A small brushed motor, 0.008 N m at stall and 15,000 rpm, needs a pinion on its plain 1.5 mm h6 shaft to start a servo's gear train at 51:9. The driven wheel has 51 teeth of module 0.3 (20°, shift −0.4), its axis is 9 mm away, and its face spans z 0.75 to 1.55, where z 0 is the pinion's lower end; the shaft ends at z 2.8. The motor's front boss stops at z −0.2, and a fixed hood leaves a room 4.6 mm across with its roof at z 3.2. Build 50,000 a year; the space is greased and closed.

The tooth force is only 0.008 / 0.00135 = 6 N, so brass C360 is strong enough and cuts easily.

Nine teeth of module 0.3, with a shift of +0.4 to match the wheel, give 3.54 mm over the tips and 2.19 mm at the roots. That leaves 0.355 mm of metal round the shaft, too little for a key or a set screw, so the pinion is pressed on.

The bore is 1.48 mm H6, which makes it 0.008 to 0.020 mm tight on any h6 shaft. The thin ring yields a little as it goes on, which brass stands. A round broach sizes the bore.

The wheel needs only 0.8 mm of face. The 2.8 mm length is there for grip, and it lets a flat anvil press the pinion on until the anvil meets the shaft's end. Both ends of the bore have a lead-in.

The model, in build123d:

```python
"""Motor pinion. A flat anvil presses it on until the shaft's end meets the anvil."""

import math
from collections import namedtuple
from build123d import *

Gear = namedtuple("Gear", "module teeth angle shift backlash")
MOTOR_PINION = Gear(0.3, 9, 20, 0.4, 0.0)
MOTOR_PINION_L = 2.8
BORE_LEAD = 0.15
MOTOR_PINION_BORE = 1.48


def pitch_d(gear):
    return gear.module * gear.teeth


def base_d(gear):
    return pitch_d(gear) * math.cos(math.radians(gear.angle))


def tip_d(gear):
    return gear.module * (gear.teeth + 2 + 2 * gear.shift)


def root_d(gear):
    return gear.module * (gear.teeth - 2.5 + 2 * gear.shift)


def polar(radius, angle):
    return radius * math.cos(angle), radius * math.sin(angle)


def half_tooth(gear, radius):
    """Half the angle that an involute tooth spans at this radius."""
    involute = lambda a: math.tan(a) - a
    angle, base = math.radians(gear.angle), base_d(gear) / 2
    thickness = gear.module * (math.pi / 2 + 2 * gear.shift * math.tan(angle)) - gear.backlash
    return thickness / pitch_d(gear) + involute(angle) - involute(math.acos(min(base / radius, 1)))


def flank(gear, tip):
    """Root, foot, middle and tip of one flank, as (radius, angle from the tooth's middle); under the base circle it is radial."""
    root = root_d(gear) / 2
    foot = max(root, base_d(gear) / 2)
    return [(r, half_tooth(gear, r)) for r in sorted({root, foot, (foot + tip / 2) / 2, tip / 2})]


def teeth_face(gear):
    """A spur gear's section, with a tooth on +X."""
    side, step = flank(gear, tip_d(gear)), 2 * math.pi / gear.teeth
    (root, at_root), (top, at_top) = side[0], side[-1]
    with BuildLine() as tooth:
        for hand in (-1, 1):
            points = [polar(r, hand * half) for r, half in side]
            ThreePointArc(*points[-3:])
            if len(points) > 3:
                Line(*points[:2])
        ThreePointArc(polar(top, -at_top), polar(top, 0), polar(top, at_top))
        ThreePointArc(polar(root, at_root), polar(root, step / 2), polar(root, step - at_root))
    return Face(Wire([edge.rotate(Axis.Z, 360 * k / gear.teeth) for k in range(gear.teeth) for edge in tooth.edges()]))


def turned(profile, x=0.0, y=0.0, mode=Mode.ADD):
    """Revolves a profile of (diameter, z) about an upright axis."""
    with BuildSketch(Plane(origin=(x, y, 0), x_dir=(1, 0, 0), z_dir=(0, -1, 0))) as section:
        with BuildLine():
            Polyline([(d / 2, z) for d, z in profile], close=True)
        make_face()
    revolve(section.sketch, Axis((x, y, 0), (0, 0, 1)), mode=mode)


def bore(d, length):
    """A through bore with a lead-in at each end."""
    mouth = d + 2 * BORE_LEAD
    turned([(0, 0), (mouth, 0), (d, BORE_LEAD), (d, length - BORE_LEAD), (mouth, length), (0, length)], mode=Mode.SUBTRACT)


with BuildPart() as pinion:
    extrude(teeth_face(MOTOR_PINION), MOTOR_PINION_L)
    bore(MOTOR_PINION_BORE, MOTOR_PINION_L)

result = pinion.part
```
